Cover for the right flank of a cleaning robot, between its front, top and rear covers. Positions are (forward, up) in mm from the floor under the axle; "out" is from the centreline.

- It lies on a flat frame face, 241 out. The front and top covers end 221 out.
- Side view to match: corners (−175, 100), (−175, 990), (−58, 1,039), (340, 955), (553, 100).
- Keep clear of the tyre, whose top is at 200, and of the front cover's wing, which reaches back behind the cheek, up to 238 out. The wing's back edge leans from (443, 132) to (414, 342); its top edge rises from there to (467, 349), then curves up to (488, 357), where it is 222 out.
- M5 screws of an outer panel pass through at (−108, 312), (−112, 604), (−112, 900), (58, 912), (252, 850), (326, 598), (385, 310), (160, 306).
- Two sensors with 22 mm flanges at (131, 246) and (292, 246); a lamp lead at (−12, 997).
- It gets scraped and is replaced alone. 300 a year; large moulds are unaffordable.

This is a shallow tray some 660 × 900 mm. For 300 a year an injection mould of that size is ruled out, so I vacuum-form it in ABS, which is tough against scrapes. A 3 mm wall puts the outer face 244 out.

The rim turns in with a 24 mm radius. I trim it 222 out, which leaves a 1 mm seam to the front and top covers. That is 2 mm before the curve would run parallel to the pull, so even its steepest place has nearly 5° of draft.

The lower edge passes about 6 mm over the tyre. In front it laps over most of the back edge of the front cover's wing, 3 mm outside it. Above the wing the step is level while the wing's top edge rises forward, so the gap there narrows from 12 mm at the back to 8 at 467 forward. From there the wing curves up into the front cover's side edge and touches the cheek's front corner, 222 out. As drawn the cheek is not clear of it: the step must rise from 357 at the back to 360 at its front end, which leaves the seam's 1 mm there too.

All holes are cut after forming, because formed sheet shrinks. There are eight of 5.5 mm for the panel's screws, which hold the cheek as well, two of 22.5 for the sensors' flanges and one of 7 for the lamp's lead.

The model, in FreeCAD:

```python
"""Right cheek."""

import math

import FreeCAD as App
import Part
from FreeCAD import Vector

WALL = 3
CLEAR = {3: 3.4, 4: 4.5, 5: 5.5, 6: 6.6, 8: 9}  # ISO 273 clearance holes
X = Vector(1, 0, 0)

SEAM_X = 222
CHEEK_X = 244
CHEEK_ROUND = 24
SHELL_BACK = 440
SHELL_STEP = 355
CHEEK = [(-175, 100, 30), (-175, 990, 40), (-58, 1039, 90), (340, 955, 140), (553, 100, 30)]  # y, z, corner radius
CHEEK_TRIM = [(-200, 214, 0), (-120, 207, 0), (325, 203, 30), (356, 158, 15), (SHELL_BACK - 2, 143, 6), (SHELL_BACK - 2, SHELL_STEP + 2, 5), (520, SHELL_STEP + 2, 0)]
PANEL_SCREWS = [(-108, 312), (-112, 604), (-112, 900), (58, 912), (252, 850), (326, 598), (385, 310), (160, 306)]
SIDE_SONARS = [(131, 246), (292, 246)]
STRIP = [(-12, 997), (313, 928), (451, 374)]
PANEL_HOLE = 22.5


def outline(points, x):
    """A polygon of (y, z, corner radius) in the plane at x."""
    corners = [Vector(x, p[0], p[1]) for p in points]
    radii = [p[2] for p in points]
    ends = []
    edges = []
    for i, (corner, radius) in enumerate(zip(corners, radii)):
        if not radius:
            ends.append((corner, corner))
            continue
        back = (corners[i - 1] - corner).normalize()
        ahead = (corners[(i + 1) % len(corners)] - corner).normalize()
        half = back.getAngle(ahead) / 2
        inward = (back + ahead).normalize()
        start = corner + back * (radius / math.tan(half))
        middle = corner + inward * (radius / math.sin(half) - radius)
        end = corner + ahead * (radius / math.tan(half))
        ends.append((start, end))
    for i, (start, end) in enumerate(ends):
        if radii[i]:
            back = (corners[i - 1] - corners[i]).normalize()
            ahead = (corners[(i + 1) % len(corners)] - corners[i]).normalize()
            half = back.getAngle(ahead) / 2
            inward = (back + ahead).normalize()
            middle = corners[i] + inward * (radii[i] / math.sin(half) - radii[i])
            edges.append(Part.Arc(start, middle, end).toShape())
        edges.append(Part.LineSegment(end, ends[(i + 1) % len(ends)][0]).toShape())
    return Part.Face(Part.Wire(edges))


def drill(points, d, deep=8, above=1):
    return [Part.makeCylinder(d / 2, deep + above, Vector(CHEEK_X - deep, y, z), X) for y, z in points]


def cheek_form(inset):
    x = CHEEK_X - inset
    profile = outline(CHEEK, x)
    if inset:
        profile = profile.makeOffset2D(-inset)
    form = profile.extrude(X * -(CHEEK_ROUND + 6 - inset))
    if form.ShapeType != "Solid":
        form = form.Solids[0]
    rim = [e for e in form.Edges if abs(e.CenterOfMass.x - x) < 1e-4]
    return form.makeFillet(CHEEK_ROUND - inset, rim)


def cheek_trim():
    return outline([*CHEEK_TRIM, (520, 1100, 0), (-200, 1100, 0)], SEAM_X)


cheek = cheek_form(0).cut(cheek_form(WALL))
cheek = cheek.common(cheek_trim().extrude(X * 40))
holes = drill(PANEL_SCREWS, CLEAR[5])
holes += drill(SIDE_SONARS, PANEL_HOLE)
holes += drill(STRIP[:1], 7)  # the light strip's lead

result = cheek.cut(holes)
Part.show(result)
```
